When the vehicle backs onto its charger, two sprung contacts touch two copper pads at its tail. You are designing the insulating body that carries these pads at 51 V and 30 A.

Measure from the front face of the aluminium bar behind it, at the bar's middle. The bar is 50 high, with M5 threads 56 to each side. The tail cover's outer face is 33 in front of it, with a window of 134 x 60 round your part; the pads must be reachable there.

The pads are 40 x 30 x 10, with corners of 5, centred 26 to each side. An M6 screw from behind holds each, together with a cable lug 12 wide; its barrel is 8.5 thick, and the cables leave upward. A flat metal object laid across the tail must not bridge the pads. Clumsy docking presses with 8 kN. 200 a year.

Acetal insulates, is tough under knocks and mills cleanly; 200 a year does not justify a mould. The block is 130 x 56 x 35, so it stands 2 proud of the cover and takes the bump itself. Its face without the pockets and screw holes has about 4,700 mm², which makes 8 kN a pressure of 1.7 MPa.

The pockets are 13 deep for 10 mm pads. The pads therefore lie 3 below the face, out of reach of anything flat, with 11.6 mm of plastic between the pockets.

From behind, two grooves 16 wide and 14 deep run out at the top edge for lugs and cables. Eight millimetres remain between groove and pocket.

Acetal creeps under a screw, and a loose terminal heats up. So the holes are sized for metal sleeves, 10.2 at the pads and 8.2 at the fixing screws, and the screws clamp metal on metal. Counterbores 5 deep sink the fixing screws' heads. Two set-ups, front and back, make everything.

The part in build123d (millimetres):

```python
"""Charge block."""

from math import asin, atan2, cos, hypot, pi, radians, sin, tan
from build123d import *

CHARGE_W = 130
CHARGE_H = 56
CHARGE_T = 35
CHARGE_SCREW = 56
CONTACT_W = 40
CONTACT_H = 30
CONTACT_Y = 26
CONTACT_SEAT = 13
LUG_ROOM = (16, 14)
CONTACT_SLEEVE, BLOCK_SLEEVE = (10, 6.4, CHARGE_T - CONTACT_SEAT - LUG_ROOM[1]), (8, 5.3, 30)  # the screws clamp metal, not acetal


def corners(x, y):
    return [(x, y), (-x, y), (-x, -y), (x, -y)]


def mirrored(points):
    """The points, then their images across x = 0 in reverse order."""
    return [*points, *[(-p[0], *p[1:]) for p in reversed(points)]]


def path_of(points, closed=False):
    """Lines through (x, y) or (x, y, corner radius)."""
    spots, steps = [Vector(*p[:2]) for p in points], []
    for k, (point, here) in enumerate(zip(points, spots)):
        if len(point) < 3:
            steps.append((here,))
            continue
        back, on = (spots[k - 1] - here).normalized(), (spots[(k + 1) % len(spots)] - here).normalized()
        half = radians(back.get_angle(on)) / 2
        steps.append((here + back * (point[2] / tan(half)), here + (back + on).normalized() * (point[2] / sin(half) - point[2]), here + on * (point[2] / tan(half))))
    edges = []
    for step, following in zip(steps, steps[1:] + steps[:closed]):
        edges += [Edge.make_three_point_arc(*step)] if len(step) == 3 else []
        edges += [Edge.make_line(step[-1], following[0])]
    return Wire(edges)


def outline(points):
    face = Face(path_of(points, closed=True))
    return face if face.normal_at().Z > 0 else -face


def wrapped(circles):
    """What a taut band round the circles (x, y, r) encloses, anticlockwise; a negative r presses from outside."""
    ways = [atan2(v - y, u - x) - asin((s - r) / hypot(u - x, v - y)) for (x, y, r), (u, v, s) in zip(circles, circles[1:] + circles[:1])]
    touch = lambda circle, way: Vector(circle[0] + circle[2] * sin(way), circle[1] - circle[2] * cos(way))
    edges = []
    for k, circle in enumerate(circles):
        hand = 1 if circle[2] > 0 else -1
        turn = hand * ((hand * (ways[k] - ways[k - 1])) % (2 * pi))
        edges += [Edge.make_three_point_arc(*[touch(circle, ways[k - 1] + turn * f) for f in (0, 0.5, 1)]),
                  Edge.make_line(touch(circle, ways[k]), touch(circles[(k + 1) % len(circles)], ways[k]))]
    return Face(Wire(edges))


def holes(points, diameter, top, depth, plane=Plane.XY):
    with Locations([plane * Pos(x, y, top) for x, y in points]):
        Cylinder(diameter / 2, depth, align=(Align.CENTER, Align.CENTER, Align.MAX), mode=Mode.SUBTRACT)


def slab(length, width, bottom, height, radius=0, at=(0, 0), plane=Plane.XY, mode=Mode.ADD):
    shape = outline([(at[0] + x, at[1] + y, *[radius] * (radius > 0)) for x, y in corners(length / 2, width / 2)])
    extrude(plane.offset(bottom) * shape, height, dir=plane.z_dir, mode=mode)


CHARGE_HOLES = mirrored([(CHARGE_SCREW, 0)])
SINK = {5: (10, 6), 6: (11, 7), 8: (15, 9), 10: (22, 10)}  # counterbores: diameter, depth
CONTACTS = mirrored([(CONTACT_Y, 0)])
LUG_GROOVES = [wrapped([(x, y, LUG_ROOM[0] / 2), (x, CHARGE_H / 2 + 2, LUG_ROOM[0] / 2)]) for x, y in CONTACTS]

with BuildPart() as block:
    slab(CHARGE_W, CHARGE_H, 0, CHARGE_T, 3)
    for at in CONTACTS:
        slab(CONTACT_W + 0.4, CONTACT_H + 0.4, CHARGE_T - CONTACT_SEAT, CONTACT_SEAT, 5, at, mode=Mode.SUBTRACT)
    extrude(LUG_GROOVES, LUG_ROOM[1], dir=(0, 0, 1), mode=Mode.SUBTRACT)
    holes(CONTACTS, CONTACT_SLEEVE[0] + 0.2, CHARGE_T, CHARGE_T)
    holes(CHARGE_HOLES, BLOCK_SLEEVE[0] + 0.2, CHARGE_T, CHARGE_T)
    holes(CHARGE_HOLES, SINK[5][0], CHARGE_T, CHARGE_T - BLOCK_SLEEVE[2])

result = block.part
```
